A short strut ties a drone's arm to its landing gear, and is pushed on landing and pulled in flight.

- At each end it takes an eye with a spigot, 21.7 mm across and 30 mm long. The spigot's shoulder is 34 mm from the eye's centre.
- The eyes' centres are 366.4 mm apart; one of them is the datum.
- Load: 5.5 kN either way along the strut. This is cautious, since it treats the arm's root as a free hinge.
- Each eye must be able to slide 1.5 mm either way and turn while the truss is bolted together, and then stay fixed.
- Rain, sun and knocks from stones.
- 240 a year.

With the end fittings bonded in, the strut itself can be plain tube: 25 × 1.5 mm 6061, sawn square and anodised. Its 22 mm bore leaves 0.3 mm on the diameter for epoxy round the spigots.

The length follows from the eyes: 366.4 mm less two shoulders of 34 mm and two gaps of 1.5 mm gives 295.4 mm. The gaps let both eyes slide and turn before the glue sets.

Strength is ample. 5.5 kN over 111 mm² is 50 MPa, and the tube, taken as hinged at its eyes, would buckle at about 25 kN by Johnson's formula, a little before it yielded at about 30 kN. With an eye slid out by 1.5 mm, 26 mm of its spigot is still bonded: 5.5 kN over 1770 mm² is 3.1 MPa. A thinner wall would do for the load, but 1.5 mm also stands up to stones and handling.

The part in build123d (millimetres):

```python
"""Node strut, along z; z = 0 is its sawn end, 35.5 mm from the centre of the datum eye."""

import math
from build123d import *

ARM_COUNT = 8
ARM_STEP = 360 / ARM_COUNT
COLLAR_R = 645
HUB_HALF = 40  # half the gap between the plates
PLATE_T = 4
DECK_Z = HUB_HALF + PLATE_T
EAR_R = 52
EAR_ANGLE = 28
FRAME_D = 30
STRUT_D = 25
STRUT_WALL = 1.5
SKID_X = 510
SKID_Z = -735
PORTAL_Y, PORTAL_X, PORTAL_Z = 392, 454, -415
RAIL_Z = -510
EYE_SHOULDER = 34
EYE_GAP = 1.5  # a tube ends so far short of each eye's shoulder: the eyes slide and turn in wet epoxy until the whole truss is bolted up
EYE_TUBE = EYE_SHOULDER + EYE_GAP
WING_R = 30
FOOT_DROP = 19
FOOT_RS = (380, 355, 380, 287, 380, 355, 380, 287)  # struts under the hub, bay by bay
NODE_BAYS, END_BAYS, SIDE_BAYS = (0, 2, 4, 6), (1, 5), (3, 7)
SIDES = (1, -1)
CUT = Mode.SUBTRACT


def sin(degrees):
    return math.sin(math.radians(degrees))


def cos(degrees):
    return math.cos(math.radians(degrees))


def tan(degrees):
    return sin(degrees) / cos(degrees)


def spot(place, *point):
    """A point of a frame, in the frame's parent."""
    return (place * Pos(*point)).position


def way(place, *direction):
    """A direction of a frame, in the frame's parent."""
    return (spot(place, *direction) - place.position).normalized()


TO_BAY = Rot(0, 0, -ARM_STEP / 2)  # from the arm on the bay's -y side
TIE_EYE = spot(TO_BAY, COLLAR_R, EAR_R, 0)
EAR_EYE = spot(TO_BAY, COLLAR_R, EAR_R * sin(EAR_ANGLE), -EAR_R * cos(EAR_ANGLE))
EAR_FACE = way(TO_BAY, 0, cos(EAR_ANGLE), sin(EAR_ANGLE))  # the eye lies flat on the collar's keel
FOOT_Z = -DECK_Z - FOOT_DROP
LEG_LEAN = math.degrees(math.atan2(SKID_X - PORTAL_X, PORTAL_Z - SKID_Z))


def leg_x(z):
    return PORTAL_X + (PORTAL_Z - z) * tan(LEG_LEAN)


def wing_seat(foot, axis):
    """Where a head on this axis must sit for its wing's eye to lie in the plane of the collar's keel, and the way of that wing."""
    wing = EAR_EYE - foot
    wing = (wing - axis * wing.dot(axis)).normalized()
    return foot - axis * ((foot + wing * WING_R).dot(EAR_FACE) / axis.dot(EAR_FACE)), wing


NODE_FOOT = Vector(PORTAL_Y * math.sqrt(2), 0, PORTAL_Z)
NODE, NODE_WING = wing_seat(NODE_FOOT, Vector(0, 0, 1))
END_FOOT, END_EYE = Vector(PORTAL_Y, 0, PORTAL_Z), Vector(FOOT_RS[END_BAYS[0]], 0, FOOT_Z)
SIDE_FOOT, SIDE_EYE = Vector(leg_x(RAIL_Z), 0, RAIL_Z), Vector(FOOT_RS[SIDE_BAYS[0]], 0, FOOT_Z)
END_AXIS = (END_EYE - END_FOOT).normalized()
RING, RING_WING = wing_seat(END_FOOT, END_AXIS)
POST_START = FRAME_D / 2 + 1  # a post stands just clear of the tube in its tee


def mirrored(point, side):
    return Vector(point.X, side * point.Y, point.Z)


def strut(a, a_face, b, b_face, side=1):
    """A strut from eye a to eye b; each face is the way from its lug to its screw's head."""
    return tuple(mirrored(v, side) for v in (a, a_face, b, b_face))


ACROSS = Vector(0, -1, 0)
TIE = strut(TIE_EYE, Vector(0, 0, 1), mirrored(TIE_EYE, -1), Vector(0, 0, 1))
NODE_STRUTS = [strut(EAR_EYE, EAR_FACE, NODE + NODE_WING * WING_R, Vector(0, 0, 1).cross(NODE_WING), s) for s in SIDES]
HUB_STRUT = strut(Vector(FOOT_RS[NODE_BAYS[0]], 0, FOOT_Z), ACROSS, NODE - Vector(WING_R, 0, 0), ACROSS)
BRACES = [strut(EAR_EYE, EAR_FACE, RING + RING_WING * WING_R, END_AXIS.cross(RING_WING), s) for s in SIDES]


def strut_length(ends):
    return round((ends[2] - ends[0]).length - 2 * EYE_TUBE, 1)


STRUT_LENGTHS = {"tie": strut_length(TIE), "node strut": strut_length(NODE_STRUTS[0]), "hub strut": strut_length(HUB_STRUT), "brace": strut_length(BRACES[0]),
                 "end post": round((END_EYE - END_FOOT).length - EYE_TUBE - POST_START, 1), "side post": round((SIDE_EYE - SIDE_FOOT).length - EYE_TUBE - POST_START, 1)}


def tube_sketch(d, wall, plane=Plane.XY):
    with BuildSketch(plane) as section:
        Circle(d / 2)
        Circle(d / 2 - wall, mode=CUT)
    return section.sketch


kind = "node strut"

with BuildPart() as tube:
    extrude(tube_sketch(STRUT_D, STRUT_WALL), amount=STRUT_LENGTHS[kind])

result = tube.part
```
